Water for five nozzles enters a swinging spray bar here: 350 bar, 40 L/min. The block splits it to a lance on each side and to one centre nozzle.

Datum: the lances' common axis at mid-width; x forward, y left, z up.
- Mounting plate: top at z −17, front edge at x 4 between y ±21, M5 clearance holes at x −13.5, y ±13.5, with threads beneath.
- Lance stubs: 15.96 diameter, 6 deep, ending at y ±18.
- Supply spindle: upright, 12 diameter, at x −23; its top, where water leaves, is at z 14. It is brazed into this part, and its shoulder stays 0.3 clear of the plate.
- Round the spindle turns the hose's inlet block: z −16.5 to 10.5, hub radius 11, widening rearward to 28. It must turn 37 degrees each way and then stop.
- Centre nozzle: M14 x 1.5 stud, 10.5 long, seal 22 diameter, pointing 33 degrees down, seated 32 from the datum.

The plate's screws must not load the spindle. Salt spray; 100 a year.

One solid block avoids pressure joints between its branches. I mill it from 316, which welds to the stubs, and keep it 36 mm wide. Its 16 mm cross bore is reamed right through, so both stubs line up.

The spindle's top lies above the inlet block, so an arm reaches back over it, 0.5 mm clear. Water turns forward through a 6 mm drilling in the arm and down a 5.5 mm one to the cross bore; expander plugs close the open ends. At 40 L/min the narrow drilling runs at 28 m/s, and each velocity head costs about 0.4 MPa of 35.

Two solid webs stand on the plate, one each side of the inlet block. The M5 screws clamp these webs, so the spindle carries no preload, and the webs' flanks stop the inlet block at 37 degrees. The screw heads sit in pockets 5 mm deep. The front is cut square to the nozzle and takes its thread directly.

The part in build123d (millimetres):

```python
"""Tee."""

from functools import cache
from math import cos, radians, sin, tan
from build123d import *

SIDES = (1, -1)  # left, right
FINE = 1.5  # pitch of the water ports and the connectors
CLEARANCE = {3: 3.4, 4: 4.5, 5: 5.5, 6: 6.6, 8: 9.0}  # ISO 273 medium
SWING_X = 112
SADDLE_Z = 331
SADDLE_T = 8
TEE_SCREW_X = 9.5
TEE_SCREW_Y = 13.5
SADDLE_TOP = SADDLE_Z + SADDLE_T
LANCE_X = 135
LANCE_Z = 356
TILT = 33
PIPE_BORE = 6
TEE_HALF = 18
TEE_BORE = 16
TEE_SINK = 5
TEE_REAR = -34
TEE_ARM = 11
TEE_TOP = 24
TEE_DUCT = 17.5
SPINDLE_DEEP = 3
INLET_W = 28
INLET_NECK = -8
INLET_R = 11
INLET_RANGE = 37
INLET_FLANK = 73
SPINDLE_AIR = 0.3
SWIVEL_D = 12
PORT = 14
PORT_DEEP = 13
CENTRE_SEAT = 32  # far enough out that a spanner on the centre nozzle's hexagon clears the mounting plate and the bearing post under it
X, Y, Z = Vector(1, 0, 0), Vector(0, 1, 0), Vector(0, 0, 1)
DOWN = (Align.CENTER, Align.CENTER, Align.MAX)


def polar(radius, angle):
    return radius * cos(radians(angle)), radius * sin(radians(angle))


def facing(normal, *points):
    """Places on a face; z points out of it, as a screw's head does."""
    return [Location(Plane(point, z_dir=normal)) for point in points]


def outline(*corners, plane=Plane.XY):
    """The sketch of a plate from its corners: (x, y) or (x, y, radius)."""
    with BuildSketch() as sketch:
        with BuildLine():
            Polyline(*[c[:2] for c in corners], close=True)
        make_face()
        for corner in corners:
            if len(corner) > 2:
                fillet(sketch.vertices().sort_by_distance((*corner[:2], 0))[0], corner[2])
    return plane * sketch.sketch


def both_sides(*corners):
    """The corners of one half, followed by their mirror images across the x axis."""
    return [*corners, *[(c[0], -c[1], *c[2:]) for c in reversed(corners)]]


def holes(where, diameter, depth):
    with Locations(*where):
        Cylinder(diameter / 2, depth, align=DOWN, mode=Mode.SUBTRACT)


def drilled(where, diameter, depth):
    """Blind holes that end in the drill's point."""
    holes(where, diameter, depth)
    point = diameter / 2 / tan(radians(70))
    with Locations(*[at * Pos(0, 0, -depth) for at in where]):
        Cone(0, diameter / 2, point, align=DOWN, mode=Mode.SUBTRACT)


TEE_SCREWS = [(TEE_SCREW_X, side * TEE_SCREW_Y) for side in SIDES]
OFFSET = LANCE_X - SWING_X
CENTRE_JET = Vector(*polar(1, -TILT))
STOPPERS = facing(-X, (TEE_REAR, TEE_DUCT, 0)) + facing(-Y, (0, SADDLE_TOP - LANCE_Z, 0))


@cache
def make_tee():
    """Drawn about the lances' axis with x forward, y up and z to the right. Two plugged drillings lead the water from the spindle under its arm down to the cross bore.
    Its screws clamp two solid webs, one each side of the inlet block, which stops against them"""
    face, across, floor = CENTRE_JET * CENTRE_SEAT, Vector(*polar(1, 90 - TILT)), SADDLE_TOP - LANCE_Z
    low, high, flank = face - across * 12, face + across * 13, Vector(INLET_NECK, INLET_W / 2).rotate(Axis.Z, -INLET_RANGE)
    with BuildPart() as tee:
        extrude(outline((-OFFSET, floor), (6.5, floor, 7.5), (low.X, low.Y), (high.X, high.Y), (10, TEE_TOP), (TEE_REAR, TEE_TOP, 2), (TEE_REAR, TEE_ARM), (-OFFSET, TEE_ARM)), amount=TEE_HALF, both=True)
        with BuildSketch(Plane((-OFFSET, floor, 0), x_dir=X, z_dir=Y)):
            add(outline(*both_sides((0, TEE_HALF), (flank.X, TEE_HALF), (flank.X, flank.Y), polar(INLET_R, INLET_FLANK - INLET_RANGE))))
            Circle(INLET_R + SPINDLE_AIR)
        extrude(amount=TEE_ARM - floor, dir=Y, mode=Mode.SUBTRACT)
        holes(facing(Z, (0, 0, TEE_HALF)), TEE_BORE, 2 * TEE_HALF)
        spindle, outlet = facing(-Y, (-OFFSET, TEE_ARM, 0)), facing(CENTRE_JET, face)
        holes(spindle, SWIVEL_D, SPINDLE_DEEP)
        drilled(spindle, PIPE_BORE - 0.5, TEE_DUCT - TEE_ARM)
        drilled(STOPPERS[:1], PIPE_BORE, 4 - TEE_REAR)
        drilled(STOPPERS[1:], PIPE_BORE - 0.5, TEE_DUCT - floor)
        holes(STOPPERS[1:], PIPE_BORE, -floor)
        holes(outlet, PORT, PORT_DEEP)
        holes(outlet, PORT - FINE, CENTRE_SEAT)
        holes(facing(Y, *[(x - OFFSET, TEE_TOP, y) for x, y in TEE_SCREWS]), CLEARANCE[5], TEE_TOP - floor)
        with BuildSketch(Plane((-OFFSET, TEE_TOP, 0), x_dir=X, z_dir=Y)):
            with Locations(*[(TEE_SCREW_X, side * (TEE_SCREW_Y + 5)) for side in SIDES]):
                SlotCenterToCenter(10, 10, rotation=90)
        extrude(amount=TEE_SINK, dir=-Y, mode=Mode.SUBTRACT)
    return tee.part


result = make_tee()
```
